A small servo needs a lid that also mounts it and holds its output shaft; 300,000 are wanted a year. Sizes are in mm from the centre of the servo's base, z up, with all axes on y 0. The lid meets a 40.7 x 20 case at z 27.6, which has 0.6 high locating lips, and takes 2 mm screws from below at x ±18.1, y ±7.6, reaching z 33.4. It seats a 10 x 3 bearing at x 10.4 from z 36.3, loaded with 70 N, round a 6 mm shaft. It steadies a 2 mm pin at x −1.1, top z 38.1, with 76 N across the width, and a 1.5 mm pin at x −10.7, top z 37.9. Gears reach z 35.9, but the one on the 2 mm pin is hollowed from above, 10.6 across, round a hub that ends at z 34.5. Grommets need four 4.5 openings on 49.5 x 10, resting on a panel at z 28.3. A 10.3 x 16.2 label goes on top. Keep the shaft free above z 41.

The lid carries the bearing load straight to the mount, so tabs and bearing boss are one piece. It is injection moulded in ABS and parts at the underside of the tabs.

The tabs are 2.5 mm thick, with slots open at the ends. A sloping rib on each and a 0.5 mm blend stiffen the root, and shallow pockets underneath keep the section even.

The lid has a shoulder at z 36.3. Above it a crown over the gears and pins rises to 38.7, with a 1.2 mm wall. The bearing seat is 9.98 mm across for a push fit and 0.1 mm deeper than the ring, so tightening the screws never preloads the bearing.

The pins slip into holes 0.02 mm over size, which lets the lid be lifted off. A 0.9 mm rib ties the centre pin's boss to both side walls, in line with its 76 N. The screws cut their own thread in 1.7 mm pilot holes, which they enter by 5.8 mm.

The model, in CadQuery:

```python
"""Top cover."""

import math
import cadquery as cq

LENGTH, WIDTH, CORNER_R = 40.7, 20.0, 1.0
UPPER_SEAM = 27.6
SHOULDER = 36.3
EDGE_R, SMALL_R = 0.4, 0.2
WALL, COVER_WALL, RIB, INSIDE_R = 1.2, 1.1, 1.0, 0.3
DRAFT = 0.5
CORE_DRAFT = 0.6
BOSS_DRAFT = 1.0
LEAD_IN = 0.3
INTO_WALL = 0.3  # ribs and bosses run this far into the wall that carries them
REBATE_H = 0.8
LIP_INSET = 0.65
LIP_X = 15.5
LIP_Y = 5.0
LIP_PLAY, LIP_END_PLAY = 0.05, 0.2
PUSH_FIT = 0.02
SLIP_FIT = 0.02
SCREW_X = 18.1
SCREW_Y = 7.6
SCREW_PILOT = 1.7
PILOT_DEPTH = 7.2
COVER_BOSS_R = 1.9
SCREWS = [(sx * SCREW_X, sy * SCREW_Y) for sx in (-1, 1) for sy in (-1, 1)]
STAGE_1 = dict(module=0.3, pinion=9, wheel=55, pinion_shift=0.45, wheel_shift=-0.6, face=1.1)
STAGE_2 = dict(module=0.3, pinion=12, wheel=51, pinion_shift=0.45, wheel_shift=-0.14, face=1.8)
STAGE_3 = dict(module=0.45, pinion=9, wheel=33, pinion_shift=0.4, wheel_shift=-0.2, face=3.9)
STAGE_4 = dict(module=0.6, pinion=11, wheel=27, pinion_shift=0.25, wheel_shift=-0.2, face=6.0)
PIN_CENTRES = 9.6
OUTPUT_CENTRES = 11.5
OUTPUT_X = 10.4
CENTRE_X = OUTPUT_X - OUTPUT_CENTRES
MOTOR_X = CENTRE_X - PIN_CENTRES
DECK, GEAR_GAP, CASE_GAP = 21.2, 0.5, 0.4  # gaps between two gears, and between a gear and what stands still
END_PLAY = 0.1
GEAR_1_Z = DECK + CASE_GAP
GEAR_2_Z = GEAR_1_Z + STAGE_1["face"] + GEAR_GAP
GEAR_3_Z = GEAR_2_Z + STAGE_2["face"] + GEAR_GAP
OUTPUT_TEETH_Z = GEAR_3_Z
WHEEL_3_Z = OUTPUT_TEETH_Z + STAGE_4["face"] + GEAR_GAP
TRAIN_TOP = WHEEL_3_Z + STAGE_3["face"]
HUB_3_TOP = 34.5
CENTRE_PIN = dict(d=2.0, length=19.8, z=18.3, boss=4.4)
OUTER_PIN = dict(d=1.5, length=11.8, z=26.1, boss=3.0)
TIE_RIB_T = 0.9
UPPER_BEARING = dict(bore=6.0, outside=10.0, width=3.0, inner=6.9, outer=8.9)  # MR106ZZ
UPPER_BEARING_Z = TRAIN_TOP + CASE_GAP
RING_RELIEF = 0.2
UPPER_SEAT_TOP = UPPER_BEARING_Z + UPPER_BEARING["width"] + END_PLAY
TAB_SPAN, TAB_WIDTH, TAB_Z, TAB_T, TAB_R = 55.0, 18.6, 28.3, 2.5, 1.5
MOUNT_X, MOUNT_Y, MOUNT_D, MOUNT_SLOT = 49.5, 10.0, 4.5, 2.6
TAB_RIB_H, TAB_RIB_END, TAB_POCKET_DEPTH, TAB_POCKET_RIM = 1.1, 27.0, 1.2, 1.1
TAB_BLEND_R = 0.5
CROWN_R, CROWN_WIDTH, CROWN_TOP, CROWN_CORNER_R = 9.85, 18.7, 38.7, 0.5
PAD_X0, PAD_X1, PAD_TOP, PAD_BORDER = -14.4, -1.7, 39.0, 0.9
BUMP_D, STEP_X, STEP_R, STEP_TOP = 3.8, -10.1, 6.9, 38.0
BOSS_D, BOSS_TOP, NOSE_D, NOSE_TOP, SHAFT_HOLE_D = 13.5, 40.0, 11.0, 40.8, 6.4
DIMPLE_D, DIMPLE_DEPTH, GATE_D = 2.0, 0.2, 1.0
PAD_X = (PAD_X0 + PAD_X1) / 2


def level(z):
    """A workplane at height z that faces up."""
    return cq.Workplane("XY", origin=(0, 0, z))


def under(z):
    """A workplane at height z that faces down."""
    return cq.Workplane(cq.Plane((0, 0, z), (1, 0, 0), (0, 0, -1)))


def edges_at(part, z):
    return part.edges().filter(lambda e: abs(e.Center().z - z) < 0.001)


def lean(height, degrees):
    """How far a drafted wall moves in over its height."""
    return height * math.tan(math.radians(degrees))


def drafted(plane, outline, amount, angle, end_r=0.0):
    """An outline extruded from a plane, with draft so that it narrows away from there, and its top edges rounded."""
    body = plane.placeSketch(outline).extrude(amount, taper=angle)
    if end_r:
        body = body.faces(">Z").edges().fillet(end_r)
    return body


def disc(x, diameter):
    """A circle on the X axis."""
    return cq.Sketch().push([(x, 0)]).circle(diameter / 2).reset()


def strip(x0, x1, width):
    """A rectangle from x0 to x1, centred on the X axis."""
    return cq.Sketch().push([((x0 + x1) / 2, 0)]).rect(x1 - x0, width).reset()


def rounded(length, width, radius):
    """A rectangle with round corners."""
    return cq.Sketch().rect(length, width).vertices().fillet(radius).reset()


def room(length, width, boss_r):
    """The inside of a case part, between its four screw bosses."""
    return (
        cq.Sketch()
        .rect(length, width)
        .rarray(2 * (SCREW_X + boss_r), 2 * (SCREW_Y + boss_r), 2, 2)
        .rect(4 * boss_r, 4 * boss_r, mode="s")
        .reset()
        .vertices(">X or <X or >Y or <Y")
        .fillet(2 * INSIDE_R)
        .reset()
        .vertices(cq.selectors.BoxSelector((-SCREW_X, -SCREW_Y, -1), (SCREW_X, SCREW_Y, 1)))
        .fillet(boss_r)
        .reset()
    )


def lap(length, width, play=0.0, end_play=0.0):
    """The outline of the locating lips along the four walls, or with play that of their rebate."""
    return (
        cq.Sketch()
        .rect(length - 2 * (LIP_INSET - play), 2 * (LIP_Y + end_play))
        .rect(2 * (LIP_X + end_play), width - 2 * (LIP_INSET - play))
        .clean()
    )


def lead_in(x, y, z, diameter, size=LEAD_IN):
    """The 45 degree mouth of a hole that runs from z upward."""
    return cq.Solid.makeCone(
        diameter / 2 + size, diameter / 2 - size, 2 * size, cq.Vector(x, y, z), cq.Vector(0, 0, 1)
    )


def crown_outline(inset):
    """The raised part of the top cover: round about the output, square under the label."""
    return (
        strip(PAD_X0 + inset, OUTPUT_X, CROWN_WIDTH - 2 * inset)
        .push([(OUTPUT_X, 0)])
        .circle(CROWN_R - inset)
        .reset()
        .clean()
        .vertices(cq.selectors.BoxSelector((-LENGTH, -WIDTH, -1), (OUTPUT_X, WIDTH, 1)))
        .fillet(CROWN_CORNER_R)
        .reset()
    )


ceiling, crown_ceiling = SHOULDER - COVER_WALL, CROWN_TOP - WALL
bearing_seat = UPPER_BEARING["outside"] - PUSH_FIT

# shell
cover = drafted(level(UPPER_SEAM), rounded(LENGTH, WIDTH, CORNER_R), SHOULDER - UPPER_SEAM, DRAFT, EDGE_R)

# crown over the gears, with the label pad and the bump over the centre pin
cover = cover.union(
    drafted(level(SHOULDER - EDGE_R), crown_outline(0), PAD_TOP - SHOULDER + EDGE_R, BOSS_DRAFT)
)
bump = level(CROWN_TOP).placeSketch(disc(CENTRE_X, BUMP_D)).extrude(PAD_TOP - CROWN_TOP)
cover = cover.cut(
    level(CROWN_TOP)
    .placeSketch(strip(PAD_X1, LENGTH, 2 * WIDTH))
    .extrude(PAD_TOP - CROWN_TOP)
    .cut(bump)
)
cover = edges_at(cover, CROWN_TOP).filter(lambda e: e.Center().x > CENTRE_X + BUMP_D).fillet(SMALL_R)
cover = edges_at(cover, PAD_TOP).filter(lambda e: e.Center().x < PAD_X1 - PAD_BORDER).fillet(SMALL_R)

# round step over gear 2, and the bearing boss in two steps
cover = (
    cover.union(drafted(level(SHOULDER), disc(STEP_X, 2 * STEP_R), STEP_TOP - SHOULDER, BOSS_DRAFT, SMALL_R))
    .union(drafted(level(CROWN_TOP), disc(OUTPUT_X, BOSS_D), BOSS_TOP - CROWN_TOP, BOSS_DRAFT, EDGE_R))
    .union(drafted(level(BOSS_TOP), disc(OUTPUT_X, NOSE_D), NOSE_TOP - BOSS_TOP, BOSS_DRAFT, EDGE_R))
)

# label recess with its dimple
cover = cover.cut(
    level(CROWN_TOP)
    .placeSketch(strip(PAD_X0 + PAD_BORDER, PAD_X1 - PAD_BORDER, CROWN_WIDTH - 2 * PAD_BORDER))
    .extrude(PAD_TOP - CROWN_TOP)
)
cover = cover.cut(
    level(CROWN_TOP - DIMPLE_DEPTH)
    .center(PAD_X, 0)
    .circle(DIMPLE_D / 2)
    .circle(GATE_D / 2)
    .extrude(DIMPLE_DEPTH)
)

# mounting tabs with keyhole slots and rounded edges, blended into the end walls
holes = (
    level(TAB_Z)
    .rarray(MOUNT_X, MOUNT_Y, 2, 2)
    .circle(MOUNT_D / 2)
    .extrude(TAB_T, taper=-BOSS_DRAFT)
)
slots = (
    level(TAB_Z)
    .rarray(TAB_SPAN, MOUNT_Y, 2, 2)
    .rect(TAB_SPAN - MOUNT_X, MOUNT_SLOT)
    .extrude(TAB_T, taper=-BOSS_DRAFT)
)
tabs = (
    drafted(level(TAB_Z), rounded(TAB_SPAN, TAB_WIDTH, TAB_R), TAB_T, BOSS_DRAFT)
    .cut(holes)
    .cut(slots)
    .faces(">Z")
    .edges()
    .fillet(SMALL_R)
)
cover = cover.union(tabs)
tab_top = TAB_Z + TAB_T
blend_x = LENGTH / 2 - lean(tab_top - UPPER_SEAM, DRAFT) + TAB_BLEND_R
blend_z = tab_top + TAB_BLEND_R
blend_size = TAB_BLEND_R + INTO_WALL
blend_mid = TAB_BLEND_R * math.sqrt(0.5)
blend = (
    cq.Workplane("XZ")
    .moveTo(blend_x, blend_z - TAB_BLEND_R)
    .lineTo(blend_x, blend_z - blend_size)
    .lineTo(blend_x - blend_size, blend_z - blend_size)
    .lineTo(blend_x - blend_size, blend_z)
    .lineTo(blend_x - TAB_BLEND_R, blend_z)
    .threePointArc((blend_x - blend_mid, blend_z - blend_mid), (blend_x, blend_z - TAB_BLEND_R))
    .close()
    .extrude(WIDTH / 2 - CORNER_R, both=True)
)
cover = cover.union(blend).union(blend.mirror("YZ"))

# a rib on each tab and a pocket under it
root = LENGTH / 2 - INTO_WALL
rib = (
    cq.Workplane("XZ")
    .polyline([(root, tab_top), (TAB_RIB_END, tab_top), (root, tab_top + TAB_RIB_H)])
    .close()
    .extrude(RIB / 2, both=True)
)
cover = cover.union(rib).union(rib.mirror("YZ"))
pocket = (
    level(TAB_Z)
    .placeSketch(strip(LENGTH / 2, TAB_SPAN / 2 - TAB_POCKET_RIM, MOUNT_Y))
    .extrude(TAB_POCKET_DEPTH)
    .cut(
        level(TAB_Z)
        .rarray(MOUNT_X, MOUNT_Y, 2, 2)
        .circle(MOUNT_D / 2 + TAB_POCKET_RIM)
        .extrude(TAB_POCKET_DEPTH)
    )
)
cover = cover.cut(pocket).cut(pocket.mirror("YZ"))

# gear room and the rebate for the lips
inside = room(LENGTH - 2 * COVER_WALL, WIDTH - 2 * COVER_WALL, COVER_BOSS_R)
cover = (
    cover.cut(drafted(level(UPPER_SEAM), inside, ceiling - UPPER_SEAM, CORE_DRAFT, INSIDE_R))
    .cut(
        drafted(
            level(ceiling - INSIDE_R),
            crown_outline(WALL),
            crown_ceiling - ceiling + INSIDE_R,
            BOSS_DRAFT,
            INSIDE_R,
        )
    )
    .cut(drafted(level(ceiling), disc(STEP_X, 2 * (STEP_R - WALL)), STEP_TOP - SHOULDER, BOSS_DRAFT, INSIDE_R))
    .cut(level(UPPER_SEAM).placeSketch(lap(LENGTH, WIDTH, LIP_PLAY, LIP_END_PLAY)).extrude(REBATE_H))
)

# seat of the upper bearing, deeper than the ring so that the screws never preload it
cover = cover.union(
    drafted(
        under(crown_ceiling),
        disc(OUTPUT_X, UPPER_BEARING["outside"] + 2 * WALL),
        crown_ceiling - UPPER_BEARING_Z,
        BOSS_DRAFT,
    )
)
for diameter, top in (
    (bearing_seat, UPPER_SEAT_TOP),
    (UPPER_BEARING["outer"], UPPER_SEAT_TOP + RING_RELIEF),
    (SHAFT_HOLE_D, NOSE_TOP),
):
    cover = cover.cut(
        level(UPPER_BEARING_Z).placeSketch(disc(OUTPUT_X, diameter)).extrude(top - UPPER_BEARING_Z)
    )
cover = cover.cut(lead_in(OUTPUT_X, 0, UPPER_BEARING_Z, bearing_seat))

# seats of the gear pins; ribs tie the centre one to the side walls, along its load
cover = cover.union(
    drafted(
        under(crown_ceiling),
        strip(CENTRE_X - TIE_RIB_T / 2, CENTRE_X + TIE_RIB_T / 2, CROWN_WIDTH - 2 * (WALL - INTO_WALL)),
        crown_ceiling - TRAIN_TOP - CASE_GAP,
        BOSS_DRAFT,
    )
)
for x, pin, mouth in (
    (CENTRE_X, CENTRE_PIN, HUB_3_TOP + END_PLAY),
    (MOTOR_X, OUTER_PIN, TRAIN_TOP + END_PLAY),
):
    cover = (
        cover.union(drafted(under(crown_ceiling), disc(x, pin["boss"]), crown_ceiling - mouth, BOSS_DRAFT))
        .cut(
            level(mouth)
            .placeSketch(disc(x, pin["d"] + SLIP_FIT))
            .extrude(pin["z"] + pin["length"] + END_PLAY - mouth)
        )
        .cut(lead_in(x, 0, mouth, pin["d"] + SLIP_FIT))
    )

# pilot holes for the case screws
cover = cover.cut(
    level(UPPER_SEAM).pushPoints(SCREWS).circle(SCREW_PILOT / 2).extrude(PILOT_DEPTH, taper=CORE_DRAFT)
)
for x, y in SCREWS:
    cover = cover.cut(lead_in(x, y, UPPER_SEAM, SCREW_PILOT))

result = cover
```
